A crop-spraying drone's frame is built on this part. Datum: craft's centre, x right as seen by someone facing the nose, y to the tail, mm.
- Arm seats on four diagonals: M4 at 84 and 128 out, 19 either side. Each arm pulls outward with 1.9 kN.
- Leg sockets: M4 at (±110,±96) (±126,±96) (±110,±128) (±126,±128).
- M3: canopy posts (±117,±30); spacers (±48,−134) (±48,117); board posts (0,±46.7) (±46.7,0); lower cover (±96,±36).
- Hose tees: M4 at (146,−96) (−144,85).
- Aerial sockets, 6.35 thread: (±65,171). Cable gland M25: (96,0). Connectors, 10 thread: (−112,±10). Grommets for 12 holes: (±44,139). Breather under a 12 membrane: (0,−72).
- Canopy seal, 6 wide, supported throughout. Corners of its outer edge, mirrored, rounded to 30, 22, 40, 40, 22 and 30 in turn: (66,−172) (143,−97) (131,−58) (131,48) (144,94) (78,160).
- Rain and spray; 200 a year.

Everything mounts flat, on the upper or the lower face, so the part can be a plain sheet: phenolic laminate, routed to outline and drilled, with no tooling to pay for.

The arms decide the thickness. A pull of 1.9 kN on four M4 screws in 3 mm gives 1,900 / (4 × 4 × 3) = 40 MPa on the hole walls, which the laminate bears.

The outline follows the canopy seal and carries its full width, save at one screw of each leg socket, (±110,±128): there the hole and the screw's head reach up to 4.6 mm in under the seal, whose foam has to give over the head. So the plate as drawn misses the need to support the seal throughout. These four holes must be countersunk from above to 9 mm, for M4 flat-head screws that lie flush under the foam; the cone is (9 − 4.5) / 2 = 2.25 mm deep, which the 3 mm sheet has room for. At the hose tee at (−144,85) the hole is clear of the seal, but the screw's head comes 1 mm in under its edge, and the foam gives there. It swells to x = 153 at the front and 149 at the rear, to carry the leg sockets and the two hose tees. Two lugs run back to y = 182, so that the aerials stand behind the canopy with 11 mm of plate beyond their centres.

Holes are 4.5 mm for M4 and 3.4 mm for M3, which lets the seats and sockets settle before they are tightened. The aerials get 6.5 mm, the connectors 10.2 mm and the gland 25.2 mm. The breather is a 4.5 mm hole, well inside its membrane.

The part in build123d (millimetres):

```python
"""Lower plate."""

import math
from build123d import *

AZIMUTHS = (-135, -45, 45, 135)
LOWER_T = 3
CANOPY_NOSE, CANOPY_WAIST, CANOPY_TAIL = 172, 131, 160  # the lower plate reaches out as far, under the whole rim seal, and its edge shows below the rim
LOWER_PLAN = [(66, -CANOPY_NOSE, 30), (100, -139, 4), (138, -139, 8), (153, -100, 8), (153, -89, 6), (CANOPY_WAIST, -54, 10), (CANOPY_WAIST, 44, 10), (149, 76, 8), (149, 134, 16), (104, 134, 4),
              (76, 162, 4), (76, 182, 8), (54, 182, 8), (54, CANOPY_TAIL, 4)]
SEAT_END = 134
SEAT_D = 46
SEAT_FOOT = 8
SEAT_HOLES = (6, 50)
POSTS = [(117, -30), (117, 30), (-117, 30), (-117, -30)]
STANDOFFS = [(48, -134), (48, 117), (-48, 117), (-48, -134)]
SHELL_SCREWS = [(x, y) for x in (96, -96) for y in (-36, 36)]
LEAD_X, LEAD_HOLE = 96, 25.2  # for an M25 gland, beside the battery
BOARD_HOLE = 33
WIRE_HOLES, WIRE_HOLE = [(44, 139), (-44, 139)], 12
TANK_SOCKETS, TANK_SOCKET_HOLE, BAY_VENT = [(-112, 10), (-112, -10)], 10.2, (0, -72)  # for M8 circular connectors
LEG_Y = 112
LEG_TOP_X = 116
FOOT_SCREWS = [(x, y) for x in (-6, 10) for y in (-16, 16)]
AERIALS = [(-65, 171), (65, 171)]
SIDE_TEES = [(146, -96), (-144, 85)]


def rounded(points, radii):
    """A polygon whose corners have these radii."""
    radii = radii if isinstance(radii, (list, tuple)) else [radii] * len(points)
    corners = []
    for i, radius in enumerate(radii):
        a, p, b = (Vector(*points[(i + j) % len(points)]) for j in (-1, 0, 1))
        u, v = (a - p).normalized(), (b - p).normalized()
        half = math.acos(u.dot(v)) / 2
        reach = radius / math.tan(half)
        corners.append((p + u * reach, p + (u + v).normalized() * (radius / math.sin(half) - radius), p + v * reach))
    edges = []
    for (start, middle, end), (following, _, _) in zip(corners, corners[1:] + corners[:1]):
        if (start - end).length > 1e-6:
            edges.append(Edge.make_three_point_arc(start, middle, end))
        if (end - following).length > 1e-6:
            edges.append(Edge.make_line(end, following))
    return Face(Wire(edges))


def both_sides(half):
    """Rows (x, y, radius) of the right half, front to back, as the points and radii of the whole."""
    rows = [*half, *((-x, y, r) for x, y, r in reversed(half))]
    return [r[:2] for r in rows], [r[2] for r in rows]


def sin(degrees):
    return math.sin(math.radians(degrees))


def cos(degrees):
    return math.cos(math.radians(degrees))


def polar(r, azimuth, across=0):
    return r * cos(azimuth) - across * sin(azimuth), r * sin(azimuth) + across * cos(azimuth)


SEAT_FEET = (-(SEAT_D - SEAT_FOOT) / 2, (SEAT_D - SEAT_FOOT) / 2)
SEAT_SCREWS = [polar(SEAT_END - x, a, t) for a in AZIMUTHS for x in SEAT_HOLES for t in SEAT_FEET]
BOARD_POSTS = [polar(BOARD_HOLE, a, BOARD_HOLE) for a in AZIMUTHS]
LEGS = [(0, -LEG_Y), (0, LEG_Y), (180, -LEG_Y), (180, LEG_Y)]  # turn, y
FOOT_BOLTS = [((LEG_TOP_X + x) * round(cos(turn)), y + dy) for turn, y in LEGS for x, dy in FOOT_SCREWS]


def lower_plate_holes():
    return {3.4: [*POSTS, *STANDOFFS, *BOARD_POSTS, *SHELL_SCREWS], 4.5: [*SEAT_SCREWS, *FOOT_BOLTS, *SIDE_TEES, BAY_VENT], 6.5: AERIALS}


def lower_plate_openings():
    return {LEAD_HOLE: [(LEAD_X, 0)], WIRE_HOLE: WIRE_HOLES, TANK_SOCKET_HOLE: TANK_SOCKETS}


with BuildPart() as plate:
    with BuildSketch():
        add(rounded(*both_sides(LOWER_PLAN)))
        for d, places in {**lower_plate_holes(), **lower_plate_openings()}.items():
            with Locations(*places):
                Circle(d / 2, mode=Mode.SUBTRACT)
    extrude(amount=LOWER_T)

result = plate.part
```
